Hold a magnetic safety switch under the lid of a barn robot, so that it sees a magnet on the lid's latch. The switch is a threaded barrel, M18 × 1 and 36 mm long, clamped by two nuts 24 mm across flats and 4 thick. It stands upright at x 70, y 375 from the robot's centre, with its face 125 mm above the deck. The magnet stops 4 mm above that face; the switch makes within 8 mm. Two M5 tapped holes in the deck lie at x 24, y 367 and 383. A motor driver fills the deck up to y 353. A cable leaves the barrel downward and needs about 50 mm below it. Expect vibration, damp, and a careless hand's 50 N sideways at the switch, after which it must still work. 300 a year.

Only position matters here, so a folded strip is enough: 3.04 mm S235, 32 mm wide, laser-cut, bent to a Z and powder coated. The foot reaches 34 mm inward to the two screws and the top 38 mm outward to the switch.

The top lies 109 mm above the deck. The barrel then stands 16 mm above it, which leaves thread for the upper nut and for setting the height. Its tail ends 89 mm above the deck, enough for the cable to bend away.

The hole is 18.5 mm. The nuts measure 27.7 mm over their corners, so they fit on the 32 mm width.

A 50 N knock at the switch's face, 125 mm up, stresses the web's foot with 50 × 125 / (32 × 3.04² / 6) = 127 MPa. The steel yields at 235, so the post springs back.

CAD program (build123d, mm):

```python
"""Switch post. Its origin lies on the deck, at x 48, y 375 from the robot's centre."""

from build123d import *

G16, G14, G13, G11 = 1.52, 1.9, 2.28, 3.04
P5 = 4.76
P8 = 7.94
BEND_R = {G16: 2, G14: 2, G13: 3, G11: 3.2, P5: 5.5, P8: 10}
CLEAR = {3: 3.4, 4: 4.5, 5: 5.5, 6: 6.6, 8: 9, 10: 11}
DECK_TOP = 450
BAR_TOP = 591
LATCH_AT = (70, 290)
MAGNET_ARM = 85
MAGNET_H = 12
MAGNET_GAP = 4
LID_SWITCH_AT, LID_SWITCH_Z = (LATCH_AT[0], LATCH_AT[1] + MAGNET_ARM), BAR_TOP - MAGNET_H - MAGNET_GAP
LID_SWITCH_D = 18
SWITCH_POST_X, SWITCH_POST_TOP = LID_SWITCH_AT[0] - 22, LID_SWITCH_Z - 16
SWITCH_POST_SCREWS = [(SWITCH_POST_X - 24, LID_SWITCH_AT[1] + y) for y in (-8, 8)]
HANG = (Align.CENTER, Align.CENTER, Align.MAX)


def bore(places, d, depth):
    """Holes from each place along its -z, in the part that is open."""
    with Locations(*places):
        Cylinder(d / 2, depth, align=HANG, mode=Mode.SUBTRACT)


def outline(points, radius=0):
    """A polygon with rounded corners; a point's third number is its own radius."""
    if sum(a[0] * b[1] - a[1] * b[0] for a, b in zip(points, [*points[1:], points[0]])) < 0:
        points = points[::-1]
    face = Face(Wire.make_polygon([p[:2] for p in points]))
    for p in points:
        if r := p[2] if len(p) > 2 else radius:
            face = face.fillet_2d(r, [face.vertices().sort_by_distance(p[:2])[0]])
    return face


def strip(points, t):
    """The section of a folded sheet: one face runs through the points, and the metal lies to their left."""
    ways = [(Vector(b) - Vector(a)).normalized() for a, b in zip(points, points[1:])]
    near, far = [], []
    for p, a, b in zip(points, [ways[0], *ways], [*ways, ways[-1]]):
        q = Vector(p) + Vector(-a.Y - b.Y, a.X + b.X) * (t / (1 + a.dot(b)))
        turn = a.cross(b).Z
        bent = abs(turn) > 1e-6
        near.append((*p, bent * (BEND_R[t] + t * (turn > 0))))
        far.append((q.X, q.Y, bent * (BEND_R[t] + t * (turn < 0))))
    return outline(near + far[::-1])


def z_post(height, foot, top, width, t=P5):
    """A Z of plate: the web's back lies on x = 0, the foot points to -x and the top to +x."""
    with BuildPart() as post:
        with BuildSketch(Plane.XZ):
            add(strip([(-foot, 0), (0, 0), (0, height - t), (top, height - t)], t))
        extrude(amount=width / 2, both=True)
    return post.part


height = SWITCH_POST_TOP - DECK_TOP
with BuildPart() as post:
    add(z_post(height, 34, 38, 32, G11))
    bore([Pos(x - SWITCH_POST_X, y - LID_SWITCH_AT[1], G11) for x, y in SWITCH_POST_SCREWS], CLEAR[5], G11)
    bore([Pos(LID_SWITCH_AT[0] - SWITCH_POST_X, 0, height)], LID_SWITCH_D + 0.5, G11)

result = post.part
```
